This piece closes the front of a linear actuator's housing and carries what guides and seals the push rod. All stations run back from the housing's front face.

- Housing: bored 45 H7 to a shoulder at 12 mm, then 40 mm. A retaining ring stands in the 45 mm bore with its back at 4.35 mm.
- Rod: 24.96 mm over its chrome, sliding at up to 500 mm/s.
- Bushing: 31.06 mm outside, 12 mm long, to be pressed in, ending at 22 mm.
- Lip seal: 25 x 29 x 3.5 mm, ahead of the bushing.
- Soft stop ring: 4 mm thick, 36.2 mm across, with a 37 x 1 mm bead round its front end. It sits against 22 mm and shows its free face at 26 mm. A piston can push it forwards with 378 N.

The air is dry, and 1,500 are needed a year.

Rod, seal and housing must share one axis. I turn the cover from 6061-T6 bar, with flange, seal pocket and bushing seat in one chucking, and hold the seat to 0.02 mm of the flange.

The flange is 44.96 mm across and 7.5 mm long. It fills the space from the shoulder to the retaining ring but for 0.15 mm, and passes the 378 N to that ring. Behind it the nose is 39.4 mm, clear of the 40 mm bore.

The bores step up from front to back, so everything goes in from behind:

- a 25.6 mm lip, 0.32 mm off the rod;
- a 29 mm pocket, 4 mm long, for the seal;
- the 31 mm bushing seat, 12 mm long. The pressed bushing closes the seal's pocket;
- a 36 mm seat, 2.5 mm deep, for the stop ring, with a 37.2 mm groove at its floor for the bead.

The wall outside that groove is 1.1 mm. The push enters at the seat's floor, ahead of it.

The model, in CadQuery:

```python
"""Rod cover. Its z runs back from its own front face, which lies 4.5 mm behind the housing's."""

import cadquery as cq

FIT = 0.04  # play of a pilot or a plain bearing, off the shaft
LEAD_IN = 0.5
EDGE_BREAK = 0.3
END_BORE = 45
END_BORE_L = 12
ROD_COVER_X = 4.5
ROD_COVER_D = 39.4
LIP_D = 25.6
LIP_L = 1.5
SEAL_D = 29
SEAL_ROOM = 4
BUSHING_D = 31
BUSHING_L = 12
BUMPER_SEAT = 2.5
BEAD_H = 0.5  # a bead snaps into a groove at the floor of the seat
BEAD_L = 1
BEAD_PLAY = 0.2
FRONT_BUMPER_D = 36
BUSHING_Z = LIP_L + SEAL_ROOM
BEAD_GROOVE_W = BEAD_L + BEAD_PLAY
FRONT_BEAD_GROOVE_D = FRONT_BUMPER_D + 2 * BEAD_H + BEAD_PLAY
ROD_COVER_L = BUSHING_Z + BUSHING_L + BUMPER_SEAT


def stepped(*steps, start=0):
    """A round piece or bore: each step is (diameter, z where it ends)."""
    points, z = [(0, start)], start
    for d, end in steps:
        points += [(d / 2, z), (d / 2, end)]
        z = end
    return cq.Workplane("XZ").polyline(points + [(0, z)]).close().revolve(360, (0, 0, 0), (0, 1, 0))


def rims(body, *circles):
    """The round edges square to z that have these (diameter, z)."""
    return body.edges("%CIRCLE").filter(
        lambda e: any(abs(2 * e.radius() - d) < 1e-3 and abs(e.Center().z - z) < 1e-3 for d, z in circles)
    )


flange_d, flange_l = END_BORE - FIT, END_BORE_L - ROD_COVER_X
seat_end = BUSHING_Z + BUSHING_L
cover = stepped((flange_d, flange_l), (ROD_COVER_D, ROD_COVER_L)).cut(
    stepped((LIP_D, LIP_L), (SEAL_D, BUSHING_Z), (BUSHING_D, seat_end),
            (FRONT_BEAD_GROOVE_D, seat_end + BEAD_GROOVE_W), (FRONT_BUMPER_D, ROD_COVER_L))
)
cover = rims(cover, (flange_d, flange_l), (FRONT_BUMPER_D, ROD_COVER_L), (BUSHING_D, seat_end)).chamfer(LEAD_IN)
cover = rims(cover, (flange_d, 0), (LIP_D, 0), (SEAL_D, BUSHING_Z), (ROD_COVER_D, ROD_COVER_L)).chamfer(EDGE_BREAK)

result = cover
```
